- Guides loose air hoses along the top of a paint robot's forearm.
- Through it pass fourteen hoses of 6 mm and seven of 3 mm, in soft plastic. They twist by up to three turns and slide lengthwise all day, so nothing may grip or cut them.
- Held by a nylon loop clamp, 12 mm wide, for a round of 42 mm. The clamp must not be able to slip off the end.
- Hardly any load beyond the hoses' weight and their sideways pull.
- Overspray and solvent wiping.
- Two on each robot: 800 a year.

Low friction and round edges matter here, not strength. Acetal slides well against plastic hoses without grease and stands the solvent.

The clamp sets the outside of its seat at 42 mm. A 36 mm bore leaves a 3 mm wall there, and the hoses fill (14 x 36 + 7 x 9) / 36² = 44 % of it, so they can roll over one another as they twist.

Both mouths are rounded with 2.5 mm, over half of the 4.5 mm wall at the ends, because hoses that leave at an angle would wear on a sharp rim. The eye is 32 mm long, which leaves 10 mm on either side of the 12 mm clamp. That alone does not keep the clamp on: hoses that slide all day can work an eye with a smooth outside out of it. So the eye has a collar of 45 mm diameter and 9.5 mm width at each end, which leaves a seat of 42 mm diameter and 13 mm width for the clamp. The collars stand 1.5 mm proud, less than the clamp's 2.5 mm band, so they keep clear of the forearm. The clamp is bent open and laid round the seat before its screw goes in.

The shape is a ring with two low collars, and can be turned from hollow bar with little waste. A mould would save little on so simple a piece at 800 a year.

The model, in FreeCAD:

```python
"""Hose eye. A loop clamp holds it on the forearm; the air hoses turn and slide in it."""

import FreeCAD as App
import Part
from FreeCAD import Vector

EYE, EYE_MOUTH = (36, 42, 32), 2.5  # bore, diameter of the clamp's seat, length
EYE_COLLAR = (45, 9.5)  # diameter, width; one at each end keeps the clamp on


def broken(profile):
    """A half section of (diameter, z) or (diameter, z, chamfer) as points (radius, 0, z)."""
    points = [Vector(p[0] / 2, 0, p[1]) for p in profile]
    cut = []
    for before, at, after, given in zip(points[-1:] + points, points, points[1:] + points[:1], profile):
        cut += [at + (other - at).normalize() * given[2] for other in (before, after)] if len(given) > 2 else [at]
    return cut


def half_section(profile):
    points = broken(profile)
    return Part.Face(Part.makePolygon(points + points[:1]))


END, SEAT = EYE[2] / 2, EYE[2] / 2 - EYE_COLLAR[1]  # from the middle to the eye's end, and to the end of the clamp's seat
HOSE_EYE = [(EYE[0], -END), (EYE_COLLAR[0], -END, 0.3), (EYE_COLLAR[0], -SEAT, 0.3), (EYE[1], -SEAT),
            (EYE[1], SEAT), (EYE_COLLAR[0], SEAT, 0.3), (EYE_COLLAR[0], END, 0.3), (EYE[0], END)]

eye = half_section(HOSE_EYE).revolve(Vector(0, 0, 0), Vector(0, 0, 1), 360)
mouths = [e for e in eye.Edges if isinstance(e.Curve, Part.Circle) and abs(e.Curve.Radius - EYE[0] / 2) < 1e-4]
eye = eye.makeFillet(EYE_MOUTH, mouths)

result = eye
Part.show(result)
```
